Two joints of a robot arm end their travel on small posts that stand on aluminium castings. Each post carries a bought polyurethane sleeve, which meets the other link.

- Datum: the casting's milled pad. Below it is a bore of 16 mm H7, 16 mm deep, with 10 mm of solid aluminium under its floor.
- The sleeve is 18 mm across and 10 mm high, with a bore of 11.7 mm. It must grip the post and stay clear of the pad.
- The other link leaves 12.5 mm of room above the pad.
- At the drive's peak, 430 N m acts 87 mm from the joint's axis and is shared by two posts.
- A crash at full speed may bend a post. It must then be replaceable from outside.
- Indoors, with metal dust. Six posts an arm, 400 arms a year.

Each post takes 430 / 0.087 / 2 = 2.5 kN sideways, about 5 mm above its shoulder. I turn it from C45 bar in a collet, drill it through and zinc plate it.

The upper part is 12 mm across, so the sleeve stretches on by 0.3 mm and grips. With a 5.5 mm hole through it, its section modulus is 162 mm³ and the bending stress about 76 MPa. The lower part is a 16 mm spigot that fills the bore's full depth. It spreads the load over the soft casting, at some 59 MPa at the edge, and its shoulder stands 0.5 mm proud to keep the sleeve off the pad.

One M5 × 30 screw runs down the middle into the aluminium below. Its head sinks 5 mm into a 9.2 mm counterbore, flush with the top at 10.5 mm. A bent post comes out by that one screw.

CAD program (OpenSCAD, mm):

```openscad
/* Stop post. */

$fn = 96;

LEAD_IN = 0.5;
PLAY = 0.02;
CLEARANCE = 5.5;  // M5
HEAD = 8.5;  // M5 cap head, across
EPS = 0.01;

POST_D = 12;  // the steel post of a J2 or J3 stop; heights over its pad
POST_SHOULDER = 0.5;
POST_SEAT = 5.5;
POST_TOP = 10.5;
SPIGOT_D = 16;
POST_SPIGOT = 16;

// The radius of a pilot that slips into a bore of that size.
function fit(d) = (d - PLAY) / 2;

POST_HEAD_D = HEAD + 0.7;

module stop_post() {
    rotate_extrude()
        polygon([
            [0, -POST_SPIGOT],
            [fit(SPIGOT_D) - LEAD_IN, -POST_SPIGOT],
            [fit(SPIGOT_D), -POST_SPIGOT + LEAD_IN],
            [fit(SPIGOT_D), POST_SHOULDER],
            [POST_D / 2, POST_SHOULDER],
            [POST_D / 2, POST_TOP - LEAD_IN],
            [POST_D / 2 - LEAD_IN, POST_TOP],
            [0, POST_TOP]
        ]);
}

module post_holes() {
    translate([0, 0, POST_SEAT])
        cylinder(d = POST_HEAD_D, h = POST_TOP - POST_SEAT + EPS);
    translate([0, 0, -POST_SPIGOT - EPS])
        cylinder(d = CLEARANCE, h = POST_TOP + POST_SPIGOT + 2 * EPS);
}

difference() {
    stop_post();
    post_holes();
}
```
